So that a pilot can tell nose from tail at dusk, each of a drone's four pods shows a light through a window in its end wall, and this part closes that window and spreads the light of a small LED board 5.3 mm behind the wall's outer face. The window is 20.4 x 6.4 mm with 2.1 mm corners in a 1.2 mm wall and is split along its middle between two shells; inside, two ribs stand 1.35 mm behind the wall, 9.7 mm to either side of the centre, and a shelf lies 4.4 mm above the centre. The wall bows outward: midway across the window it stands 0.5 mm further out than just beside the window's ends, from where depths are measured here. It sees sun, grass and knocks, and 200,000 are made a year.

Since the window splits along its middle, the lens can be laid into one shell and trapped by the other, without glue or screws. A flange 1 mm thick behind the wall does this. It is 8 mm high, so it catches 0.8 mm behind the window's upper and lower edges, and stays under the shelf. Between the wall and the ribs it has 0.35 mm of play.

The lens is moulded in milky polycarbonate, which spreads the light and takes knocks well. Its body is 20.2 x 6.2 mm, 0.1 mm clear of the window all round, and stands 1.2 mm proud at its ends and 0.8 mm in the middle, where the wall bows out, so some light also leaves through its edges and can be seen from the side. The outer edge is rounded off in steps.

The back is hollowed to leave walls of 1.2 mm, which keeps the front face even in thickness, so that the lens adds no dark patches of its own. It is still brightest straight in front of each LED, as the board lies only 5.4 mm behind the face's inner side.

CAD program (build123d, mm):

```python
"""Light lens. x runs outward from the rotor's shaft, and the wall's outer face beside the window's ends is at x = 16.5; y = z = 0 is the window's centre, z is up."""

import math
from build123d import *

WALL = 1.2
DRAFT = 1.0
POD_TIP = 16.5
LENS_SIZE, LENS_R, LENS_PROUD, LENS_BACK_X = (20.2, 6.2), 2, 1.3, POD_TIP - WALL - 0.15


def slope(degrees):
    return math.tan(math.radians(degrees))


def turns(corners):
    """Each corner with its radius and the directions in which the outline comes and goes."""
    points = [Vector(*c[:2]) for c in corners]
    for c, a, b, d in zip(corners, points[-1:] + points, points, points[1:] + points[:1]):
        yield b, c[2] if len(c) > 2 else 0, (b - a).normalized(), (d - b).normalized()


def inset(corners, by):
    """The same outline, further in."""
    hand = math.copysign(1, sum(a[0] * b[1] - a[1] * b[0] for a, b in zip(corners, corners[1:] + corners[:1])))
    out = []
    for at, r, come, go in turns(corners):
        p = at + Vector(0, 0, hand).cross(come + go) * (by / (1 + come.dot(go)))
        out.append((p.X, p.Y, r and max(r - math.copysign(1, hand * come.cross(go).Z) * by, 0.2)))
    return out


def corner_points(corners):
    """For each corner: the start, middle and end of its arc, or the corner itself."""
    for at, r, come, go in turns(corners):
        half = math.radians(come.get_angle(go)) / 2
        yield [at - come * r * math.tan(half), at + (go - come).normalized() * r * (1 / math.cos(half) - 1), at + go * r * math.tan(half)] if r else [at]


def outline(corners, place):
    """A closed wire through corners (u, v, radius); place(u, v) sets it in space."""
    ends, edges = [[place(p.X, p.Y) for p in points] for points in corner_points(corners)], []
    for this, following in zip(ends, ends[1:] + ends[:1]):
        if len(this) > 1:
            edges.append(Edge.make_three_point_arc(*this))
        edges.append(Edge.make_line(this[-1], following[0]))
    return Wire(edges)


def oblong(w, h, r=0, at=(0, 0)):
    return [(at[0] + i * w / 2, at[1] + j * h / 2, r) for i, j in ((-1, -1), (1, -1), (1, 1), (-1, 1))]


def stack(corners, levels, on=Plane.XY):
    """A ruled loft of one outline through levels (height, inset)."""
    return Solid.make_loft([outline(inset(corners, by), lambda u, v: on.from_local_coords((u, v, z))) for z, by in levels], ruled=True)


def pad(corners, start, end, draft=0.0, on=Plane.XY):
    """An extrusion that narrows from start to end by its draft."""
    return stack(corners, [(start, 0), (end, abs(end - start) * slope(draft))], on)


def cut(solids):
    add(solids, mode=Mode.SUBTRACT)


ACROSS = Plane.YZ  # (y, z), extruded along x

with BuildPart() as part:
    add(stack(oblong(*LENS_SIZE, LENS_R), [(LENS_BACK_X, 0), (POD_TIP + LENS_PROUD - 0.6, 0.03), (POD_TIP + LENS_PROUD - 0.15, 0.3), (POD_TIP + LENS_PROUD, 0.8)], ACROSS))
    with BuildSketch(Plane.YZ.offset(LENS_BACK_X)):
        RectangleRounded(LENS_SIZE[0] + 0.2, LENS_SIZE[1] + 1.8, 1.5)
    extrude(amount=-1)
    cut(pad(inset(oblong(*LENS_SIZE, LENS_R), WALL), LENS_BACK_X - 1, POD_TIP + LENS_PROUD - WALL, DRAFT, ACROSS))

result = part.part
```
